A transformer's core and coils hang from the tank cover on four threaded hangers, which grip two steel beams along the top yoke. Near each end of the yoke, something must tie the two beams together and steady the hangers.
- Datum: the core's middle plane. The beams' flat tops reach from 119 to 194 on each side, and their upright webs end at 131.
- The M20 hangers pass at ±160 and should have no more than 1 of play all round.
- Tapped M16 holes in the beams lie at ±160 too, 42 nearer the core's middle.
- The yoke's back is 5 below the beams' tops; no metal may touch it.
- Bosses under the cover end 17 above the beams, and need 5 of free travel.
- Lifting 2.4 t puts 5.9 kN on each hanger, 29 outside the web, which tilts the beam's flange.
- Under oil at up to 100 °C.
- 400 a year.

A flat bridge across both beams answers all of this. It is laser cut from S235 plate, 380 x 100, with 20 corners. Being flat, it stays 5 above the yoke by itself. It ends 4 inside the beams' outer edges.

At each end are two holes, 42 apart. The 22 hole guides the M20 hanger with 1 all round, and the 18 hole takes the M16 bolt. With the bolt so close to the hanger, the plate holds the flange down near the place where it is pulled up.

The thickness of 12 is what the bosses leave: 17 less 5 of travel. It is enough. The hanger's moment on the flange is 5.9 kN × 29 = 171 N m. If the plate took all of it at its weakest section, the 60 left beside the two holes, it would see 6 × 171,000 / (60 × 12²) = 119 MPa, half of the steel's 235.

The part in build123d (millimetres):

```python
"""Lifting plate. Bridges the top yoke from clamp to clamp, and guides the hangers."""

from build123d import *

BOTH = (-1, 1)
CLEAR = {4: 4.5, 5: 5.5, 6: 6.6, 8: 9, 10: 11, 12: 14, 16: 18, 20: 22}
ROD_OUT = 160
BRIDGE_L, BRIDGE_W, BRIDGE_T, BRIDGE_BOLT = 380, 100, 12, 42


def holes(points, d):
    """Round holes in the sketch being drawn."""
    with Locations(*points):
        Circle(d / 2, mode=Mode.SUBTRACT)


with BuildPart() as p:
    with BuildSketch():
        RectangleRounded(BRIDGE_L, BRIDGE_W, 20)
        holes([(s * ROD_OUT, BRIDGE_BOLT / 2) for s in BOTH], CLEAR[20])
        holes([(s * ROD_OUT, -BRIDGE_BOLT / 2) for s in BOTH], CLEAR[16])
    extrude(amount=BRIDGE_T)

result = p.part
```
